A gantry 1.8 m wide is pulled by a toothed belt on each side, and one motor at the right end drives both pulleys. The shaft between them must keep the two sides together within 0.3 mm at the rated pull of 140 N in all.

Positions are from the gantry's middle. Self-aligning bearings, bore 12, sit outside ±881, with their set screws at ±896. The pulleys, bore 12 and pitch radius 15.9, are centred on ±910. Their hubs end at ±927.7, with two set screws each, 90 degrees apart, at ±923.7. A clamp coupling, bore 12, begins at +933.5, and the motor's shaft tip is at +953.

Between the bearings the shaft runs inside a tube 46 mm square inside. It is pushed in from one end. Top speed is 100 rev/min, and the motor gives up to 4.5 N m. Sixty a year.

Twist is the thing to check. Half the pull, 70 N at 15.9 mm, passes along 1820 mm of shaft. At 12 mm diameter the far belt lags 70 x 15.9 x 1820 / (2036 x 80,000) x 15.9 = 0.2 mm, inside the 0.3 mm. The stress at the motor's full 4.5 N m is only 13 MPa.

The shaft sags about 5 mm under its own weight. The tube has 23 mm below the axis, the bearings align themselves, and 100 rev/min is slow, so no middle bearing is needed.

Ground shafting already has the diameter and finish that bearings and pulleys want. It is sawn to 1880 mm, from -930 to +950, which stops 3 mm short of the motor's shaft. Each end gets a 0.4 mm lead-in and two flats at 90 degrees, 0.5 deep and 62 long. The flats seat the set screws, and their burrs stay below the bore.

CAD program (build123d, mm):

```python
"""Cross shaft. Ground shafting h6, with a lead-in and two flats at each end for the set screws.

It lies along z. Its left end, at -930 from the gantry's middle, is on z = 0.
"""

from build123d import *

LEAD_IN, FLAT = 0.4, 0.5
SHAFT_D, SHAFT_LEFT, SHAFT_RIGHT, SHAFT_FLAT = 12, -930, 950, 62
ON = (Align.CENTER, Align.CENTER, Align.MIN)
CUT = Mode.SUBTRACT
HUB_SCREWS = [Rot(), Rot(Z=-90)]  # a pulley's set screws come from +y and +x


def outline(*points):
    """A polygon through (x, y), or (x, y, radius) at a rounded corner."""
    with BuildSketch() as sketch:
        Polygon(*[p[:2] for p in points], align=None)
        for x, y, radius in (p for p in points if len(p) == 3):
            fillet(sketch.vertices().sort_by_distance((x, y, 0))[0], radius)
    return sketch.sketch


def turned(*profile):
    """A solid turned about z, from its half section (r, z)."""
    with BuildPart() as part:
        revolve(Plane.XZ * outline(*profile), Axis.Z)
    return part.part


def ring(bore, outside, length, edge=0.0):
    """A plain ring or rod on z = 0, with its outer edges broken."""
    r = outside / 2
    rim = [(r - edge, 0), (r, edge), (r, length - edge), (r - edge, length)] if edge else [(r, 0), (r, length)]
    return turned((bore / 2, 0), *rim, (bore / 2, length))


def flat(d, z, length):
    """What a flat takes off the +y side of a shaft, from z upward."""
    with BuildPart() as part:
        with Locations((0, d - FLAT, z)):
            Box(d, d, length, align=ON)
    return part.part


length = SHAFT_RIGHT - SHAFT_LEFT
with BuildPart() as part:
    add(ring(0, SHAFT_D, length, LEAD_IN))
    for z in (0, length - SHAFT_FLAT):
        with Locations(HUB_SCREWS):
            add(flat(SHAFT_D, z, SHAFT_FLAT), mode=CUT)

result = part.part
```
